Inside the back of a bench instrument, one support carries the mains and data connectors, so that they go in as a finished unit. x is from the centreline, z from the bench; depth is measured forward from the connector plate's inner face.

- Stand on the floor at z 20, with M4 threads at x 70 and 180, depth 16.8. Free depth: 35 mm, but only 2.8 mm above z 251 where x is under 64, because the lamp unit stands there.
- Carry the connector plate, x 50 to 198, z 68 to 333, by M4 screws at (82, 322), (153, 322), (187, 137), (162, 81) and (83, 81).
- Take the rear panel's M4 screws at (100, 40) and (57.5, 197), driven from outside.
- Clear what projects from the plate: an 80 mm square fan at (124, 270); a mains inlet at (156.5, 160), 46.4 mm wide over its nuts and 62 high; a serial socket at (81.5, 155), 13 x 31; an M5 bolt head at (79, 107).
- Hold two BNC sockets at (121, 196) and (121, 154) against twisting: 12.7 mm barrels, flat 5.55 mm from centre.
- Two M4 earth points, one for the inlet alone.
- Yearly need: 400.

Everything here hangs on one upright plane above a floor, which suits a single sheet with one bend. It is 2 mm DC01, laser cut and folded, with a foot reaching 25 mm forward. Zinc plating keeps the surface conducting for the earth connections, where paint would insulate.

Three windows let the connector plate's parts through. The fan's is 84 mm square, 2 mm clear on each side. The inlet's is 48 mm wide and clears the nuts' corners by 0.3 mm at the tighter side. The serial socket's is 40 mm wide.

Between the two lower windows a 22 mm bar remains for the BNC sockets. Their holes are 12.9 mm with a flat 5.65 mm from the centre, so the barrels cannot turn when a bayonet is twisted.

Seven clinch nuts take the screws of plate and rear panel. Nobody can hold a loose nut inside once the back is on. Two clinched studs keep the inlet's earth wire apart from the other bonds.

The part in build123d (millimetres):

```python
"""Power frame. The connector plate's inner face is at y 396.8; depth runs from it towards -y."""

import math
from build123d import *

T, R = 1.2, 1.5  # covers: thickness, inner bend radius
TB, RB = 2, 2  # chassis
BEND_B = TB + RB
CLEAR = {3: 3.4, 4: 4.5, 5: 5.5}
CLINCH_HOLE = 5.4
STUD_HOLE = 4
BACK = 400
FLOOR = 18
REAR = BACK - T
PLATE_OUTLINE = [(50, 68), (198, 68), (198, 216), (168, 333), (50, 333)]
FAN = (124, 270)
COAX, COAX_THREAD, COAX_FLAT = [(121, 196), (121, 154)], 12.7, 5.55
X, Y, Z = Vector(1, 0, 0), Vector(0, 1, 0), Vector(0, 0, 1)


def at(x, y, z, way=Z):
    return Plane((x, y, z), z_dir=way).location


def on(z, points, way=Z, about=(0, 0)):
    return [at(about[0] + x, about[1] + y, z, way) for x, y in points]


def behind(y, points, way=Y):
    return [at(x, y, z, way) for x, z in points]


def placed(places, piece):
    return [place * piece for place in places]


PLATE_IN = REAR - TB
COAX_AT = [Plane((x, PLATE_IN, z), Z, Y).location for x, z in COAX]
EARTH_STUDS = [Plane(p, X, way).location for p, way in (((10, 380, FLOOR), Z), ((130, REAR, 354), -Y), ((10, BACK, 226), -Y), ((100, -0.4 - T, 173.5), Y),
                                                        ((145, PLATE_IN, 55), -Y), ((110, PLATE_IN, 55), -Y))]  # base, hood, rear panel, surround; in the power frame one for the inlet alone, one for the bonds
FRAME_SCREWS = on(FLOOR + 2 * TB, [(x, 380) for x in (70, 180)])
FRAME_BOLTS = [(100, 40), (57.5, 197)]
PLATE_BOLTS = [(153, 322), (82, 322), (187, 137), (162, 81), (83, 81)]


def drill(places, d, depth=10):
    with Locations(*places):
        Hole(d / 2, depth)


def cuboid(x0, x1, y0, y1, z0, z1):
    return Solid.make_box(x1 - x0, y1 - y0, z1 - z0, Plane((x0, y0, z0)))


def panel(plane, points, t=T):
    """A flat of sheet; the metal lies under its plane."""
    return Solid.extrude(Face(Wire.make_polygon([plane.from_local_coords(p) for p in points])), -t * plane.z_dir)


def oblong(x0, x1, y0, y1):
    return [(x0, y0), (x1, y0), (x1, y1), (x0, y1)]


def fold(plane, a, b, angle=90, t=T, r=R):
    """Adds a bend to the edge a-b of a flat that lies to its left (a positive angle folds under) and gives the next flat's plane, with x from b to a."""
    p, q, up = plane.from_local_coords(a), plane.from_local_coords(b), plane.z_dir
    hinge = Axis(p - up * (t + r), p - q) if angle > 0 else Axis(p + up * r, q - p)
    if (q - p).cross(up).dot(hinge.direction.cross(p - hinge.position)) < 0:
        hinge = Axis(hinge.position, -hinge.direction)
    add(Solid.revolve(Face(Wire.make_polygon([p, q, q - up * t, p - up * t])), abs(angle), hinge))
    turn = lambda v: Vector(Vertex(v).rotate(hinge, abs(angle)))
    return Plane(turn(q), p - q, turn(q + up) - turn(q))


def flange(plane, a, b, leg, angle=90, t=T, r=R, ears=(0, 0)):
    """Adds a bend and its leg, which runs on past b and a by the ears to close a corner; gives the leg's plane and far edge."""
    plane, length = fold(plane, a, b, angle, t, r), math.dist(a, b)
    add(panel(plane, oblong(-ears[0], length + ears[1], 0, leg), t))
    return plane, (length, leg), (0, leg)


def lathe(points):
    """A body turned about z from (radius, z) points."""
    return Solid.revolve(Face(Wire.make_polygon([(r, 0, z) for r, z in points])), 360, Axis.Z)


def coax_barrel(play):
    """A BNC socket's 1/2-28 thread, with the flat that keeps it from turning."""
    return rod(COAX_THREAD + 2 * play, -7, 0) - cuboid(COAX_FLAT + play, COAX_THREAD, -COAX_THREAD, COAX_THREAD, -7, 0)


def rod(d, z0, z1, bore=0):
    return lathe([(bore / 2, z0), (d / 2, z0), (d / 2, z1), (bore / 2, z1)])


web, low = Plane.XZ.offset(TB - PLATE_IN), FLOOR + TB + BEND_B
(x0, _), (x1, _) = PLATE_OUTLINE[:2]
with BuildPart() as frame:
    with BuildSketch(web):
        Polygon((x0, low), (x1, low), *PLATE_OUTLINE[2:], align=None)
        with Locations(FAN):
            RectangleRounded(84, 84, 3, mode=Mode.SUBTRACT)
        for x, width in ((90, 40), (156, 48)):
            with Locations((x, 153)):
                RectangleRounded(width, 118, 3, mode=Mode.SUBTRACT)
    extrude(amount=-TB)
    add(placed(COAX_AT, coax_barrel(0.1)), mode=Mode.SUBTRACT)
    flange(web, (x0, low), (x1, low), 21, -90, TB, RB)
    drill(behind(PLATE_IN, PLATE_BOLTS + FRAME_BOLTS), CLINCH_HOLE, 3)
    drill(FRAME_SCREWS, CLEAR[4], 3)
    drill(EARTH_STUDS[4:], STUD_HOLE, 3)

result = frame.part
```
